- Task: a pivot that joins two plastic links lying face to face in a robot arm, and lets them swing freely.
- Measured from the plane between the links, each link runs from 0.1 to 7.9 mm. Its hole is 4.9 mm across, with a recess of 5.6 mm diameter and 0.9 mm depth at both ends.
- Other links lie against the outer faces, so nothing may stand out beyond 7.9 mm.
- Swing is about 117 degrees, slow and without lubricant. Load across the pin is up to 25 N when the arm jams.
- Students push it in and pull it out by hand, without tools, and it must not fall out in use.
- Six per robot, 300,000 a year.

The pin has to spring and to slide, so it is PA6, which bends without cracking and runs dry on plastic.

Its 4.7 mm shank has 0.2 mm of play in the hole and no ribs, so the links turn freely. A collar of 5.5 x 1.7 mm sits half in each link's recess and centres the pin. Each end is 7.8 mm from the middle and carries two lips, 5.5 mm across, that catch on the outer recess at 7.0 mm. A 3.2 mm bore and a slot 1.2 mm wide and 6 mm long let the lips duck through the hole. Both flanks of a lip slope, so a firm pull frees it.

Beside the collar the ring has 9.3 mm², and 25 N shears it at 2.7 MPa.

The mould parts along the pin, with a core from each end. The gate lies in a flat on the collar, where its scar cannot rub in the recess.

The part in CadQuery (millimetres):

```python
"""Smooth pin."""

import cadquery as cq

HOLE_D = 4.9
SMOOTH_PIN_D, PIN_BORE = 4.7, 3.2
PIN_LIP_D, PIN_COLLAR, PIN_LIP, PIN_END = 5.5, 1.7, 7, 7.8  # lip and end are measured from the collar's middle
PIN_LIP_W = 3.8
SCAR_ROOM = 0.5  # a gate is sunk by that much, or the face opposite is relieved, so that its scar meets nothing
PIN_GATE_X = PIN_LIP_D / 2 - SCAR_ROOM  # the floor of the notch in a pin's collar
PIN_SLOT_W, PIN_SLOT_L = 1.2, 6  # the slot in each end


def turned(profile):
    """A body round Z from (r, z) corners."""
    return cq.Workplane("XZ").polyline(profile).close().revolve(360, (0, 0, 0), (0, 1, 0))


def pin_end(d, tip):
    """Corners from the collar to the tip."""
    return [(d / 2, PIN_COLLAR / 2), (d / 2, tip - 0.1), (d / 2 - 0.1, tip), (0, tip)]


def lips(d, width, end):
    """Two lips, d across and narrow enough to duck into a hole; both their flanks slope, so that a firm pull lets them go."""
    catch = end - (PIN_END - PIN_LIP)
    ring = turned([(0, catch), (HOLE_D / 2, catch), (d / 2, catch + 0.15), (d / 2, catch + 0.4),
                   (SMOOTH_PIN_D / 2 - 0.15, end), (0, end)])
    return ring.intersect(cq.Workplane("XY").box(2 * d, width, 4 * end))


d = SMOOTH_PIN_D
tip = PIN_END
collar = [(PIN_LIP_D / 2, -PIN_COLLAR / 2), (PIN_LIP_D / 2, PIN_COLLAR / 2)]
pin = turned([(r, -z) for r, z in reversed(pin_end(d, tip))] + collar + pin_end(d, tip))

# A flat across the collar, in which the gate's scar stays clear of the hole's recess
gate_notch = (
    cq.Workplane("XY")
    .box(PIN_LIP_D, 2 * PIN_LIP_D, PIN_COLLAR, centered=(False, True, True))
    .translate((PIN_GATE_X, 0, 0))
)
pin = pin.cut(gate_notch)

# Each end gets its lips, the bore and the slot that lets them pass a hole
end_lips = lips(PIN_LIP_D, PIN_LIP_W, tip)
pin = pin.union(end_lips).union(end_lips.mirror("XY"))

bore = cq.Workplane("XY").circle(PIN_BORE / 2).extrude(tip, both=True)
tip_slot = (
    cq.Workplane("XY", origin=(0, 0, tip - PIN_SLOT_L))
    .rect(PIN_SLOT_W, 2 * PIN_LIP_D)
    .extrude(PIN_SLOT_L)
)
pin = pin.cut(bore).cut(tip_slot).cut(tip_slot.mirror("XY"))

result = pin
```
